Cables pass through the middle of a painting robot's waist and shoulder drives. They must be kept from the spinning gear and its grease. At the shoulder, the same part also tells two sensors how far the arm has turned.

Datum: the reducer's output face, z up through the drive.

- Output face: four M5 threads on a 92 mm circle; the link below has a 114 mm hole.
- Reducer bore: 70.1 mm.
- Oil seal for a 70 mm shaft, z 160 to 170.
- Cable bundle: 56 mm across, with a plastic bush 1.5 mm thick in each mouth.
- Two sensors 60 degrees apart, z 170 to 182, faces 35.5 mm from the axis. At mid-range, seen from above, the middle between them lies 15 degrees anticlockwise of an M5 thread. Either way round, one must see an edge at 80.5 degrees from mid-range and the other at 140.5.
- Yearly need: 800.

The seal needs a smooth shaft and the sensors need steel, so I turn the tube from C45 hollow bar and grind the seal's track.

It is 70 mm outside with a 4 mm wall. The 62 mm bore leaves 59 mm inside the bushes for the 56 mm bundle. A flange 106 mm across and 6 thick takes four M5 screws and passes the link's hole. The tube ends at z = 184, just above the sensors. The mouths are chamfered.

The sensors stand 30 degrees either side of the middle. An edge 110.5 degrees from the middle therefore reaches the near one after 80.5 degrees and the far one after 140.5. With an edge on each side, the gap is 360 - 2 x 110.5 = 139 degrees wide. At mid-range it faces away from the sensors, so its middle too lies 15 degrees anticlockwise of a screw. It is cut 13 mm deep, right through the wall, so it starts above the seal. But the tube comes up through the seal, and the gap takes away 139 degrees of the end's lead-in chamfer: pushed in bare, the gap's square edges would cut the seal's lip. So I have them deburred, and the tube goes in through a smooth mounting sleeve, 70.2 mm inside, 71 outside and 40 long. The free lip is narrower than the sleeve, so a plug that tapers to 66 mm fills the sleeve's lower end, which is bevelled outside to meet it, and leads it through the lip from above. The plug is drawn out upward, the tube rises into the sleeve, and the sleeve is drawn off upward. The sensors go on after that, as their faces would touch the sleeve. Sleeve and plug are tools, and serve for every tube. The waist uses the same part and ignores the gap.

CAD program (CadQuery, mm):

```python
"""Cable tube. Z = 0 lies 100 mm above the reducer's output face."""

import math
import cadquery as cq

TRAVEL = dict(shoulder=140)  # to each side
CLEAR = {5: 5.5}
BIG = dict(depth=100, tube=35, tube_bolts=46, height=70, sensors=(150, 210))
TUBE_WALL = 4
TUBE_FLANGE = 6
TUBE_END, OVERTRAVEL = 14, 0.5
SHOULDER_MOTOR_ANGLE = 60
# the two edges of the gap in the cable tube
notch = [
    angle + SHOULDER_MOTOR_ANGLE - 90 + side * (180 - TRAVEL["shoulder"] - OVERTRAVEL)
    for side, angle in zip((-1, 1), BIG["sensors"])
]


def polar(r, angle):
    return (r * math.cos(math.radians(angle)), r * math.sin(math.radians(angle)))


def broken(profile):
    """A turned profile of (r, z) or (r, z, chamfer), with its chamfers as points."""
    points = []
    for a, b, c in zip(profile[-1:] + profile[:-1], profile, profile[1:] + profile[:1]):
        if len(b) > 2:
            corner = cq.Vector(*b[:2])
            for n in (a, c):
                point = corner + (cq.Vector(*n[:2]) - corner).normalized() * b[2]
                points.append((point.x, point.y))
        else:
            points.append(b)
    return points


def tube_profile(s):
    r, low = s["tube"], -s["depth"] - TUBE_FLANGE
    return [
        (r - TUBE_WALL, low, 2),
        (s["tube_bolts"] + 7, low, 0.5),
        (s["tube_bolts"] + 7, -s["depth"]),
        (r, -s["depth"]),
        (r, s["height"] + TUBE_END, 1.5),
        (r - TUBE_WALL, s["height"] + TUBE_END, 0.5),
    ]


s = BIG

tube = (
    cq.Workplane("XZ")
    .polyline(broken(tube_profile(s)))
    .close()
    .revolve(360, (0, 0, 0), (0, 1, 0))
)

gap = (
    cq.Workplane("XY", origin=(0, 0, s["height"] + 1))
    .polyline([(0, 0)] + [polar(2 * s["tube"], angle) for angle in (notch[0], sum(notch) / 2, notch[1])])
    .close()
    .extrude(TUBE_END)
)
tube = tube.cut(gap)  # deburred; a mounting sleeve keeps the seal's lip off these edges

tube = (
    tube.copyWorkplane(cq.Workplane("XY", origin=(0, 0, -s["depth"])))
    .polarArray(s["tube_bolts"], 45, 360, 4)
    .hole(CLEAR[5], TUBE_FLANGE + 1)
)

result = tube
```
